This heated block carries the blade that seals film to the front edge of a carrier tape. x runs along the tape from the blade's middle, away from the head's pivot; y outward from the tape's edge; z up from the pivot axis.

- Blade: 56 mm long, tang at y 1.03 to 4.97, top at z 24, foot below z 12.5. It rocks 0.6 mm at its ends on a 4 x 10 shoulder screw (head 7 x 3, thread M3) at z 20, removed toward the track.
- Heater: 8 x 70 mm, 150 W, the last 6 mm unheated, leads toward the pivot.
- Thermocouple and cut-out: M4, 8 and 6 mm long, from the same end.
- Carrier: insulating pad at y 17.5, M4 screws at x/z -14/45 and 14/19.
- Room: below z 53, and no further in than y -4.
- 200 °C within 10 minutes; 63 N up at the blade.
- 150 a year.

Even heat along the blade matters most, so the block is brass, which conducts well and mills easily. It weighs about 0.35 kg: 0.35 x 380 x 180 K = 24 kJ, or 2.7 minutes at 150 W before losses.

It is 64 mm long, the heater's heated length, so no hot part of the heater lies in open air. The block also runs 4 mm past each end of the blade.

The blade's slot is 4 mm wide and open below. It ends 0.6 mm above the tang, which leaves the blade room to rock and lie flat. The underside stays 1.5 mm above the blade's foot for the same reason.

The heater's bore is reamed to 8 mm for close contact, with 5.4 mm of brass between it and the slot. An M4 set screw from above holds the heater. The shoulder screw's head sinks into an 8 mm recess, 3.1 mm deep, in the inner face, where it can be reached with the track opened.

CAD program (OpenSCAD, mm):

```openscad
// Front shoe. x = 0 lies on the pivot axis, so the blade's middle is at x = 82.
// y = 0 is the tape's edge, and outward is -y.

$fn = 96;
eps = 0.01;

RIGHT = [0, 90, 0];  // rotations that turn +z to the way of a hole
DOWN = [180, 0, 0];
FRONT = -1;  // the track's side, as the sign of y
PITCH = 0.7;  // M4
TAP_DRILL = 3.3;
SHOE_A = 82;
SHOE_L = 64;
SHOE_V = [-3, 17.5];
SHOE_H = [14, 50];
SHOE_SCREWS = [[68, 45], [96, 19]];
HEATER_V = 5.5;
HEATER_H = 34;
HEATER_D = 8;
CUT_OUT_V = 11.5;
CUT_OUT_H = 44;
CUT_OUT_STUD = 6;
PROBE_V = 12;
PROBE_H = 22;
BLADE_V = 3;
BLADE_T = 4;
BLADE_TOP = 24;
BLADE_ROCK = 0.6;
BLADE_PIN_H = 20;
BLADE_PIN_D = 4;
BLADE_PIN_L = 10;
BLADE_PIN_HEAD = [7, 3];
BLADE_PIN_V = SHOE_V[0] + BLADE_PIN_HEAD[1] + BLADE_PIN_L;  // where its shoulder seats

function about(middle, size) = [middle - size / 2, middle + size / 2];

// A block between pairs of coordinates.
module span(x, y, z) {
    low = [min(x), min(y), min(z)];
    high = [max(x), max(y), max(z)];
    translate(low) cube(high - low);
}

module drill(place, way, d, depth) {
    translate(place) rotate(way)
        translate([0, 0, -eps]) cylinder(d = d, h = depth + eps);
}

// Blind threads; the core hole runs on 2.5 pitches and ends in the drill's point.
module tap(place, way, m, depth) {
    core = TAP_DRILL;
    deep = depth + 2.5 * PITCH;
    translate(place) rotate(way)
        rotate_extrude()
            polygon([
                [0, -eps], [m / 2, -eps], [m / 2, depth],
                [core / 2, depth], [core / 2, deep], [0, deep + 0.3 * core]
            ]);
}

s = FRONT;
outward = [-90 * s, 0, 0];
inward = [90 * s, 0, 0];

ends = about(SHOE_A, SHOE_L);
pin = [SHOE_A, s * SHOE_V[0], BLADE_PIN_H];

difference() {
    span(ends, s * SHOE_V, SHOE_H);

    // the gap above the blade lets it rock
    span(ends + [-eps, eps], about(s * BLADE_V, BLADE_T), [SHOE_H[0] - eps, BLADE_TOP + BLADE_ROCK]);

    drill([ends[0], s * HEATER_V, HEATER_H], RIGHT, HEATER_D, SHOE_L + eps);
    drill([SHOE_A, s * HEATER_V, SHOE_H[1]], DOWN, 4, SHOE_H[1] - HEATER_H);

    // the blade's pin unscrews toward the opened track
    drill(pin, outward, BLADE_PIN_HEAD[0] + 1, BLADE_PIN_HEAD[1] + 0.1);
    drill(pin, outward, BLADE_PIN_D, BLADE_PIN_V - SHOE_V[0]);
    drill(pin, outward, 3, SHOE_V[1] - SHOE_V[0] + eps);

    tap([ends[0], s * CUT_OUT_V, CUT_OUT_H], RIGHT, 4, CUT_OUT_STUD + 2);
    tap([ends[0], s * PROBE_V, PROBE_H], RIGHT, 4, 10);
    for (p = SHOE_SCREWS)
        tap([p[0], s * SHOE_V[1], p[1]], inward, 4, 8.6);
}
```
